- Joins one arm to the centre of a six-rotor drone. Datum: machine centre, x outward along the arm's axis, z up.
- Arm: carbon tube, 30 mm outside, 27 inside, its inner end at x 166.5. It must not turn or slide.
- Two plates lie at z ±20. Each has 3.4 mm holes at x 148, 166 and 184, y ±19.5.
- Thin walls of the electronics bay end at x 173 to 175, y ±24. The clamp must close the bay between them, with sealant in the joints.
- Two 4.5 mm leads and a 2 mm lead pass from the bay into the tube.
- Rotor thrust: 80 N upward at x 700.
- Pesticide mist outside. 1,800 a year.

At x 211, where the tube leaves the clamp, 80 N gives 39 N m. The clamp holds 44.5 mm of tube in a 30.06 mm bore, so that moment becomes a pair of forces of at least 0.9 kN. Aluminium 6061, milled and anodised, takes this and the mist.

A 35 mm ring carries the tube. Four posts, 7 mm wide, join it to the plates and hold twelve M3 threads, 7 mm deep. Metal between posts and ring is left out where the bay needs no closing.

From x 172 webs fill the sides, so the bay's walls end against a solid face. A 3 mm web closes the space over and under the ring.

The sleeve is slit and drawn up by an M3 pinch screw in a lug at its mouth. Epoxy bonds the tube into the bore: it keeps the tube from sliding, and keeps mist that enters the slit from creeping past the tube into the bay. An M2.5 clock screw at x 199 enters the tube and stops it turning. Behind the tube the bore narrows to 28 mm, which makes a shoulder and still passes the leads.

CAD program (CadQuery, mm):

```python
"""Root clamp."""

import cadquery as cq

PITCH = {2.5: 0.45, 3: 0.5, 4: 0.7, 5: 0.8}
CORE = {2.5: 2.05, 3: 2.5, 4: 3.3, 5: 4.2}
CLEAR = {3: 3.4, 4: 4.5}
LEAD_IN = 0.5
SOCKET_PLAY = 0.06
PLATE_GAP = 40
ARM_TUBE, ARM_SLEEVE = 30, 35
BAND_RISE, BAND_LENGTH = 0.5, 8
LUG_REACH, LUG_HEIGHT, LUG_FILLET, LUG_END = 8, 10, 5.2, 3
PINCH_OFFSET, SPOT_FACE = 4, 6
SLIT, SLIT_SAW, SLIT_OVER = 1, 40, 2
CLOCK_SCREW = 2.5  # its hole in the tube is drilled and tapped through the sleeve, once the arm is bonded and clamped level in its jig
ROOT_BACK, ROOT_SHOULDER, ROOT_FACE, ROOT_MOUTH, ROOT_CLOCK = 143, 166, 188, 211, 199
ROOT_WIDTH, ROOT_POST, ROOT_FILLET, ROOT_WAY = 46, (7, 13.5), 5.1, 28
ROOT_SCREWS = [(x, y) for x in (148, 166, 184) for y in (-19.5, 19.5)]
ROOT_THREAD, ROOT_SAW = 7, 193
ROOT_SIDE_WEB, ROOT_WEB = 172, 185  # webs close the bay beside the ring and over and under it


def rod(at, d, length):
    """A cylinder along Z; a negative length points down."""
    return cq.Workplane("XY", origin=at).circle(d / 2).extrude(length)


# Ring and four posts, with the corners between them filleted
section = (
    cq.Sketch()
    .circle(ARM_SLEEVE / 2)
    .rarray(ROOT_WIDTH - ROOT_POST[0], PLATE_GAP - ROOT_POST[1], 2, 2)
    .rect(*ROOT_POST)
    .reset()
    .clean()
    .vertices(cq.selectors.BoxSelector((-17, -8, -1), (17, 8, 1)))
    .fillet(ROOT_FILLET)
    .reset()
)
clamp = (
    cq.Workplane("YZ", origin=(ROOT_BACK, 0, 0))
    .placeSketch(section)
    .extrude(ROOT_FACE - ROOT_BACK)
)

# Webs
side_web = (
    cq.Workplane("YZ", origin=(ROOT_SIDE_WEB, 0, 0))
    .rect(ROOT_WIDTH, PLATE_GAP - 2 * ROOT_POST[1])
    .extrude(ROOT_FACE - ROOT_SIDE_WEB)
)
web = (
    cq.Workplane("YZ", origin=(ROOT_WEB, 0, 0))
    .rect(ROOT_WIDTH, PLATE_GAP)
    .extrude(ROOT_FACE - ROOT_WEB)
)
clamp = clamp.union(side_web).union(web)

# A slit sleeve along X that grips a tube: a band at its mouth carries the lug of an M3 pinch screw
sleeve = (
    cq.Workplane("YZ", origin=(ROOT_FACE, 0, 0))
    .circle(ARM_SLEEVE / 2)
    .extrude(ROOT_MOUTH - ROOT_FACE)
)
reach = ARM_SLEEVE / 2 + LUG_REACH
ring = (
    cq.Sketch()
    .circle(ARM_SLEEVE / 2 + BAND_RISE)
    .push([(reach / 2, 0)])
    .rect(reach, LUG_HEIGHT)
    .reset()
    .clean()
    .vertices(cq.selectors.BoxSelector((1, -6, -1), (reach - 1, 6, 1)))
    .fillet(LUG_FILLET)
    .reset()
)
band = (
    cq.Workplane("YZ", origin=(ROOT_MOUTH, 0, 0))
    .placeSketch(ring)
    .extrude(-BAND_LENGTH)
    .edges("|Z and >Y")
    .fillet(LUG_END)
)
clamp = clamp.union(sleeve).union(band)

# Socket for the tube and the way behind its shoulder, each with a lead-in
socket = (ARM_TUBE + SOCKET_PLAY) / 2
way = ROOT_WAY / 2
bore = (
    cq.Workplane("XZ")
    .polyline(
        [
            (ROOT_BACK, 0),
            (ROOT_BACK, -way - LEAD_IN),
            (ROOT_BACK + LEAD_IN, -way),
            (ROOT_SHOULDER, -way),
            (ROOT_SHOULDER, -socket),
            (ROOT_MOUTH - LEAD_IN, -socket),
            (ROOT_MOUTH, -socket - LEAD_IN),
            (ROOT_MOUTH, 0),
        ]
    )
    .close()
    .revolve(360, (0, 0, 0), (1, 0, 0))
)
clamp = clamp.cut(bore)

# Slit, with the round end that the saw leaves
saw_y = ARM_TUBE / 2 - SLIT_OVER + SLIT_SAW / 2
kerf = (
    cq.Workplane("XY")
    .center(ROOT_SAW + SLIT_SAW / 2, saw_y)
    .slot2D(2 * SLIT_SAW, SLIT_SAW)
    .extrude(SLIT / 2, both=True)
)
clamp = clamp.cut(kerf)

# Pinch screw
pinch = (ROOT_MOUTH - BAND_LENGTH / 2, ARM_SLEEVE / 2 + PINCH_OFFSET)
clamp = (
    clamp.cut(rod((*pinch, LUG_HEIGHT / 2), SPOT_FACE, LUG_HEIGHT / 2))
    .cut(rod((*pinch, 0), CLEAR[3], LUG_HEIGHT))
    .cut(rod((*pinch, 0), 3, -LUG_HEIGHT))
)

# The thread of the screw that enters the tube and keeps it from turning; its tip is flush with the tube's bore
clamp = clamp.cut(rod((ROOT_CLOCK, 0, 0), CLOCK_SCREW, ARM_SLEEVE))

# Blind threads for the plates, with their core holes two pitches deeper
for side in (1, -1):
    plate = cq.Workplane("XY", origin=(0, 0, side * PLATE_GAP / 2)).pushPoints(ROOT_SCREWS)
    clamp = clamp.cut(plate.circle(3 / 2).extrude(-side * ROOT_THREAD))
    plate = cq.Workplane("XY", origin=(0, 0, side * PLATE_GAP / 2)).pushPoints(ROOT_SCREWS)
    clamp = clamp.cut(plate.circle(CORE[3] / 2).extrude(-side * (ROOT_THREAD + 2 * PITCH[3])))

result = clamp
```
